This deck closes the round hub of a survey drone over eight arms, which lie at 22.5 degrees from the nose and every 45 degrees on; each offers M3 threads in pairs 18 mm apart, at radii of 89 and 148 mm, and can push its outer pair up with 277 N. From the centre, x forward, it also meets M3 posts at x ±9, y ±100 and ±150; M5 eyes at radius 86, at 90, 225 and 315 degrees; a radio bracket's M3 screws at x -86 and -71; and 20 mm mast feet with M4 screws at x -178, y ±35. Fitted last, with no reach beneath, are a pedestal (M3, radius 51, at 60, 120, 240 and 300 degrees) and a 22 x 22 x 11 mm battery socket (M3, x 85.5 and 96.5) that rises through the deck near x 65; autopilot leads pass at y ±34, and 120 are needed yearly.

Everything here is a hole pattern in one plane, so the deck is a flat sheet: 1.9 mm 7075-T6, laser-cut and anodised.

The disc's outermost holes, for the posts at y ±150, reach a radius of 152 mm. A 320 mm disc leaves 8 mm of metal outside them. The masts stand beyond that disc, so a tail 98 mm wide runs back to x -192, which leaves 4 mm around their feet. Where it meets the rim, 5 mm fillets ease the corners.

Six holes are 4.2 mm, for M3 self-clinching nuts. These must be of the hardened grade made for hard sheet, as ordinary steel ones don't clinch reliably into 7075-T6. They serve the pedestal and the socket, whose screws go in when nobody can hold a nut below. The other M3 holes are 3.4 mm.

A 24 x 28 mm window lets the battery socket through. Two 26 x 12 mm slots pass the autopilot's leads. Eight slots over the arms and four windows between them take out metal where no screw lands.

The model, in CadQuery:

```python
"""Top plate."""

import math
import cadquery as cq

CLEAR = {2: 2.4, 2.5: 2.9, 3: 3.4, 4: 4.5, 5: 5.5}
CLINCH_HOLE = 4.2
ARMS, FIRST_ARM = 8, -22.5
SHEET = 1.9
CROWN_SCREWS = 18
HUB_STATIONS = (89, 148)
HUB_D = 320
ARM_SLOT_R, ARM_SLOT = 116.5, (40, 18)
WINDOW = [(98, 17), (138, 34)]  # between two arms: radius, half width
LEAD_WINDOW, LEAD_WINDOW_X = (24, 28, 6), 64.5  # length, width, corner; the power socket passes it as the top plate is lifted
PDB_AUTOPILOT_Y = 34
PLUG_X = 102
PLUG_SIZE = (22, 22, 11)
PLUG_HOLES = 11
BASE_Y = 125
BASE_HOLES = (18, 50)
EAR_R = 51
EAR_ANGLES = (60, 120, 240, 300)
EYE_R = 86
EYE_ANGLES = (90, 225, 315)
BRACKET_X = -96
BRACKET_FEET = (10, 25)
MAST_X, MAST_SPAN, TAIL = -178, 70, (58, 98)
FOOT_D = 20


def polar(radius, angle):
    return radius * math.cos(math.radians(angle)), radius * math.sin(math.radians(angle))


def corners(span):
    return [(sx * span[0] / 2, sy * span[1] / 2) for sx in (1, -1) for sy in (1, -1)]


CROWN_Y = (CROWN_SCREWS / 2, -CROWN_SCREWS / 2)
LEG_HOLES = [(x, side * BASE_Y + y) for side in (1, -1) for x, y in corners(BASE_HOLES)]
PLUG_SCREWS = [(PLUG_X - PLUG_SIZE[0] / 2 + side * PLUG_HOLES / 2, 0) for side in (1, -1)]
MASTS = [(MAST_X, side * MAST_SPAN / 2) for side in (1, -1)]
EAR_HOLES = [polar(EAR_R, a) for a in EAR_ANGLES]
EYE_HOLES = [polar(EYE_R, a) for a in EYE_ANGLES]


def rounded_rect(length, width, corner, x):
    return cq.Workplane("XY").center(x, 0).rect(length, width).extrude(SHEET).edges("|Z").fillet(corner)


def hub_outline(clamp_holes, tail=False):
    """Rim, with the masts' tail if asked for; holes for the arms' screws, the posts and the eyes; and slots along the arms."""
    outline = cq.Workplane("XY").circle(HUB_D / 2).extrude(SHEET)
    if tail:
        outline = (
            outline.union(rounded_rect(*TAIL, 13, MAST_X - FOOT_D / 2 - 4 + TAIL[0] / 2))
            .edges("|Z")
            .filter(lambda e: abs(math.hypot(e.Center().x, e.Center().y) - HUB_D / 2) < 0.01 and e.Center().x < 0)
            .fillet(5)
        )
    for r in HUB_STATIONS:
        for y in clamp_holes:
            start = FIRST_ARM + math.degrees(math.atan2(y, r))
            outline = outline.polarArray(math.hypot(r, y), start, 360, ARMS).circle(CLEAR[3] / 2).cutThruAll()
    return (
        outline.polarArray(ARM_SLOT_R, FIRST_ARM, 360, ARMS)
        .slot2D(*ARM_SLOT)
        .cutThruAll()
        .pushPoints(LEG_HOLES)
        .circle(CLEAR[3] / 2)
        .cutThruAll()
        .pushPoints(EYE_HOLES)
        .circle(CLEAR[5] / 2)
        .cutThruAll()
    )


(r0, w0), (r1, w1) = WINDOW
window = (
    cq.Workplane("XY")
    .polyline([(r0, -w0), (r1, -w1), (r1, w1), (r0, w0)])
    .close()
    .extrude(SHEET)
    .edges("|Z")
    .fillet(8)
)

plate = hub_outline(CROWN_Y, tail=True)
for angle in (45, 135, 225, 315):
    plate = plate.cut(window.rotate((0, 0, 0), (0, 0, 1), angle))
plate = (
    plate.cut(rounded_rect(*LEAD_WINDOW, LEAD_WINDOW_X))
    .pushPoints([(0, PDB_AUTOPILOT_Y), (0, -PDB_AUTOPILOT_Y)])
    .slot2D(26, 12)  # autopilot's leads
    .cutThruAll()
    .pushPoints([(BRACKET_X + x, 0) for x in BRACKET_FEET])
    .circle(CLEAR[3] / 2)
    .cutThruAll()
    .pushPoints(MASTS)
    .circle(CLEAR[4] / 2)
    .cutThruAll()
    .pushPoints(EAR_HOLES + PLUG_SCREWS)
    .circle(CLINCH_HOLE / 2)
    .cutThruAll()
)

result = plate
```
